Inside a damper's electric valve, oil at up to 75 bar must be kept off a solenoid coil while the magnet still pulls a steel plunger through the wall between them. Measure from the wall's oil-side end, which lies where the housing's M32 thread stops. The steel housing is relieved to 32.4 mm for the first 2 mm, then leads into a 30 mm bore that runs from 2.9 mm down to 6 mm, then a shoulder to 28 mm. The coil stands on from there: 14 mm bore, 28 mm outside, 16 mm long. The plunger, 11.94 mm in diameter, slides in from the oil side as far as 10.2 mm. From the other end a steel pole of 12.06 mm enters, back to 11.2 mm, and carries its own O-ring of 1.5 mm cord. The oil gets hot. 400 a year.

The wall has to be thin, strong and non-magnetic, or the flux would run along it and miss the plunger. Stainless steel 304 does that, turned with sleeve, bore and flange in one chucking so that they run true.

The sleeve is 13.8 mm outside, which slips into the coil, and 12.1 mm inside, which clears the plunger by 0.08 mm a side. The 0.85 mm wall sees 7.5 × 6.05 / 0.85 = 53 MPa.

A flange, 6 mm thick, fills the housing's bore and carries a groove for a 1.5 mm O-ring, so no oil gets round the outside. Pressure pushes it onto the shoulder with about 4.4 kN, some 65 MPa on the narrow ring. The sleeve is 22 mm long and ends level with the coil, with a 30° lead-in for the pole's O-ring.

The model, in CadQuery:

```python
"""Core tube. Not magnetic. Its flange is sealed in the housing and bears on a shoulder there; the pole is sealed in its far end."""

from math import radians, tan
import cadquery as cq

EDGE = 0.5
CORE_BORE = 12.1
CORE_OD = 13.8
CORE_FLANGE_D = 30
CORE_FLANGE_T = 6
COIL_L = 16
GLAND = {1.5: (1.2, 2.1), 2: (1.6, 2.7), 2.5: (2, 3.3)}
RINGS = {"Core tube": (CORE_FLANGE_D, 1.5, 3.1)}
CORE_L = CORE_FLANGE_T + COIL_L


def groove(name):
    d, cord, z = RINGS[name]
    depth, width = GLAND[cord]
    return cq.Workplane("XY", origin=(0, 0, z)).circle(d / 2 + 1).circle(d / 2 - depth).extrude(width)


def lead_in(d, z, way):
    """A 30 degree cone that eases the pole's O-ring into the bore that starts at z."""
    end = z + way * EDGE / tan(radians(30))
    return (
        cq.Workplane("XZ")
        .polyline([(0, z), (d / 2 + EDGE, z), (d / 2, end), (0, end)])
        .close()
        .revolve(360, (0, 0), (0, 1))
    )


flange = (
    cq.Workplane("XY")
    .circle((CORE_FLANGE_D - 0.05) / 2)
    .extrude(CORE_FLANGE_T)
    .edges("%CIRCLE")
    .chamfer(0.2)
)

tube = (
    flange
    .union(cq.Workplane("XY").circle(CORE_OD / 2).extrude(CORE_L))
    .cut(cq.Workplane("XY").circle(CORE_BORE / 2).extrude(CORE_L))
    .faces("<Z")
    .edges(cq.selectors.RadiusNthSelector(0))
    .chamfer(0.2)
    .cut(groove("Core tube"))
    .cut(lead_in(CORE_BORE, CORE_L, -1))
)

result = tube
```
